Two small belt-driven shafts lie on the wrist axis of our robot, one on each side. I'd like one design for both, so 800 a year.

Zero is the inner face of the inner bearing, and plus is outward. Bearings of 10 × 22 × 6 mm sit at 0 to 6 and 12 to 18 mm. A pulley with a 10 mm bore sits at 21.5 to 43.5 mm. On one side a mitre gear with a 10 mm bore, 12.3 mm long, has its back at −0.6 mm. On the other side the inner bearing is absent, and a reducer's input, also bored 10 mm, begins at −1.5 mm and goes inward. All hubs take 3 × 3 × 10 mm keys.

Peak torque is about 2.5 N m at up to 4,200 rpm. The belt pulls with 140 N at 28.5 mm, and the mitre gear's teeth push sideways with 200 N at −11.7 mm.

One shaft serves both sides because pulley, outer bearing and inner hub sit at the same places; the second bearing seat simply stays empty on the reducer side.

The shaft is 57 mm long and ends flush with the pulley. Between the bearings a collar, 12 mm across and 6 mm wide, spaces them and touches only their inner rings. The bearing seats are drawn at 10.01 mm, which is too tight: on a bore of 9.992 to 10 mm it presses by up to 0.018 mm and takes up the bearing's play. They must be ground to k5, 10.001 to 10.007 mm, for a light press. The ends are 9.96 mm, so bearings and hubs slide over them freely.

The belt bends the shaft at the outer bearing with 32 × 140 × 13.5 / (π × 10³) = 19 MPa. The mitre gear's key seat is worse: with 8.2 mm left, bending is 32 × 200 × 9.6 / (π × 8.2³) = 35 MPa, and torsion 23 MPa. 42CrMo4 has ample reserve against fatigue.

It is turned from 14 mm bar, given its two key seats on the mill, ground and blackened.

CAD program (build123d, mm):

```python
"""Cross shaft. Its inner end lies on z = 0, 13.5 mm inward of the brief's zero; z points outward."""

import math
from typing import NamedTuple
from build123d import *

PITCH = {3: 0.5, 4: 0.7, 5: 0.8, 6: 1, 8: 1.25, 10: 1.5, 12: 1.75, 16: 1.5, 23: 1, 32: 1.5}
CLEARANCE = {3: 3.4, 4: 4.5, 5: 5.5, 6: 6.6, 8: 9, 10: 11}  # ISO 273, medium
SUNK_HEAD = 2.24  # ISO 10642, in diameters
DRILL_POINT = 140
LEAD_IN = 0.5
TIGHT = 0.01  # bearing seats: k5 on shafts, N7 in housings, which also take retaining compound


class Cut(NamedTuple):
    """Machined features of one size. Their mouths lie on the plane, whose z points out of the metal."""

    kind: str
    plane: Plane
    size: object
    depth: float
    points: tuple = ((0, 0),)
    fine: float = 0
    spare: float = 2  # pitches that the drill goes past a thread

    @property
    def pitch(self):
        return self.fine or PITCH[self.size]


class Key(NamedTuple):
    """A DIN 6885 A key on its shaft: sunk is the depth of the shaft's keyway."""

    shaft: float
    width: float
    height: float
    length: float
    sunk: float

    @property
    def top(self):
        return self.shaft / 2 - self.sunk + self.height


class Gear(NamedTuple):
    module: float
    teeth: int
    z: tuple
    backlash: float = 0.08  # comes off each tooth

    @property
    def pitch_r(self):
        return self.module * self.teeth / 2

    @property
    def tip_r(self):
        return self.pitch_r + self.module


def facing(way, x=0, y=0, z=0):
    """A plane through a point that looks one way; seen from the front or from +x, its y is up."""
    normal = {"+x": (1, 0, 0), "-x": (-1, 0, 0), "+y": (0, 1, 0), "-y": (0, -1, 0), "+z": (0, 0, 1), "-z": (0, 0, -1)}
    return Plane((x, y, z), (0, 1, 0) if "x" in way else (1, 0, 0), normal[way])


def shifted(plane, x=0, y=0, z=0, turn=0, tip=0):
    return Plane(plane.location * Pos(x, y, z) * Rot(0, 0, turn) * Rot(0, tip, 0))


def flipped(plane, z=0):
    return Plane(plane.offset(z).origin, plane.x_dir, -plane.z_dir)


def inside(place, plane):
    """A plane of the product, in the coordinates of the piece that stands at place."""
    return Plane(place.location.inverse() * plane.location)


def within(place, *cuts):
    return [cut._replace(plane=inside(place, cut.plane)) for cut in cuts]


SHOULDER_OUT, SHOULDER_HIGH = 260, 675
LOWER_ARM, ELBOW_OFFSET, FOREARM, HAND = 680, 170, 670, 197
ARM_AT = facing("+z", SHOULDER_OUT, 0, SHOULDER_HIGH)
ELBOW_AT = ARM_AT.offset(LOWER_ARM)
WRIST_AT = shifted(ELBOW_AT, FOREARM, 0, ELBOW_OFFSET)


def on(link, way, x=0, y=0, z=0):
    return Plane(link.location * facing(way, x, y, z).location)


FLANGE = shifted(WRIST_AT, z=-HAND, turn=-90)
NEAR, FAR = on(WRIST_AT, "-y"), on(WRIST_AT, "+y")  # the two sides of the wrist axis; z points outward
FLANGE_WHEEL, FLANGE_PINION = Gear(1, 108, (4, 16), 0.045), Gear(1, 27, (0, 13), 0.045)  # lapped as a pair
MESH_CLOSED = 0.1
LEG_CENTRES = FLANGE_WHEEL.pitch_r + FLANGE_PINION.pitch_r - MESH_CLOSED
MITRE_TEETH = 20
PULLEY_HUB = 8
PULLEY_LENGTH = 22
SMALL_KEY = Key(10, 3, 3, 10, 1.8)
PULLEY_Y = 105.5
DRIVEN_PULLEYS = [shifted(flipped(side, PULLEY_Y + PULLEY_HUB + PULLEY_LENGTH), turn=90) for side in (FAR, NEAR)]
LEG = shifted(FLANGE, LEG_CENTRES)
MITRES = [shifted(NEAR, z=LEG_CENTRES, turn=-90), shifted(flipped(LEG, HAND), turn=180 / MITRE_TEETH)]
CROSS_SHAFTS = [shifted(side, z=78.5, turn=-90) for side in (NEAR, FAR)]
C, T = LEAD_IN, TIGHT / 2
CROSS_SHAFT = [
    (0, 0), (4.98, 0, C), (4.98, 13), (5 + T, 13.5), (5 + T, 19.5), (6, 19.5), (6, 25.5), (5 + T, 25.5), (5 + T, 31.5), (4.98, 32), (4.98, 57, C), (0, 57),
]
MITRE_KEY_Z = 17.5
PULLEY_KEY_Z = 13


def key_seat(key, frame, z):
    return Cut("pocket", shifted(frame, z=z, tip=90).offset(key.shaft / 2), (key.length, key.width, key.width / 2), key.sunk)


CROSS_SHAFT_CUTS = within(CROSS_SHAFTS[0], key_seat(SMALL_KEY, MITRES[0], MITRE_KEY_Z), key_seat(SMALL_KEY, DRIVEN_PULLEYS[1], PULLEY_KEY_Z))
ADD = Mode.ADD
CUT = Mode.SUBTRACT


def outline(points, corner=fillet):
    """A polygon; a third number at a point is the radius, or chamfer, of that corner."""
    area = sum(a[0] * b[1] - b[0] * a[1] for a, b in zip(points, [*points[1:], points[0]]))
    with BuildSketch() as shape:
        Polygon(*[p[:2] for p in (points if area > 0 else points[::-1])], align=None)
        for x, y, size in (p for p in points if len(p) == 3):
            corner(shape.vertices().sort_by_distance((x, y, 0))[0], size)
    return shape.sketch


def oblong(width, height, radius=0, at=(0, 0)):
    with BuildSketch() as shape:
        with Locations(at):
            if 2 * radius == height:
                SlotOverall(width, height)
            elif radius:
                RectangleRounded(width, height, radius)
            else:
                Rectangle(width, height)
    return shape.sketch


def prism(sketch, start, end, plane=Plane.XY, mode=ADD, taper=0):
    way = plane.z_dir * math.copysign(1, end - start)
    extrude(plane.offset(start) * sketch, abs(end - start), dir=way, taper=taper, mode=mode)


def spin(section, plane=Plane.XY, mode=ADD, corner=chamfer):
    """Revolves a section of radii and heights about the plane's z."""
    revolve(plane.location * (Plane.XZ * outline(section, corner)), Axis(plane.origin, plane.z_dir), mode=mode)


def pilot_drill(cut):
    """Diameter and full depth of the hole that is drilled before tapping or reaming."""
    if "tap" in cut.kind:
        return round(cut.size - cut.pitch, 1), cut.depth + cut.spare * cut.pitch
    return round(cut.size - 0.2, 1), cut.depth + 1


def cutter(cut):
    """The room that one machined feature takes."""
    with BuildPart() as room:
        if cut.kind in ("face", "flank", "pocket"):
            prism(oblong(*cut.size), -cut.depth, 0)
        elif cut.kind == "spigot":
            inner, outer = cut.size[0] / 2, cut.size[1] / 2
            spin([(inner - LEAD_IN, 0), (inner, -LEAD_IN), (inner, -cut.depth), (outer, -cut.depth), (outer, 0)])
        else:
            r = cut.size / 2
            mouth, floor = [(r, 0)], [(0, -cut.depth)]
            if cut.kind in ("fit", "line"):
                mouth = [(r + LEAD_IN, 0), (r, -LEAD_IN)]
            if cut.kind == "countersink":
                mouth = [(sink_diameter(cut) / 2, 0), (r, r - sink_diameter(cut) / 2)]
            if cut.kind in ("tap", "ream"):
                d, deep = pilot_drill(cut)
                floor = [(d / 2, -cut.depth), (d / 2, -deep), (0, -deep - d / 2 / math.tan(math.radians(DRILL_POINT / 2)))]
            spin([(0, 0), *mouth, (r, -cut.depth), *floor])
    return room.part


def sink_diameter(cut):
    return SUNK_HEAD * next(d for d, hole in CLEARANCE.items() if hole == cut.size)


def machine(cuts):
    rooms = [cut.plane.location * Pos(x, y) * room for cut, room in zip(cuts, map(cutter, cuts)) for x, y in cut.points]
    if rooms:
        add(rooms, mode=CUT)


section = CROSS_SHAFT
cuts = CROSS_SHAFT_CUTS

with BuildPart() as piece:
    spin(section)
    machine(cuts)

result = piece.part
```
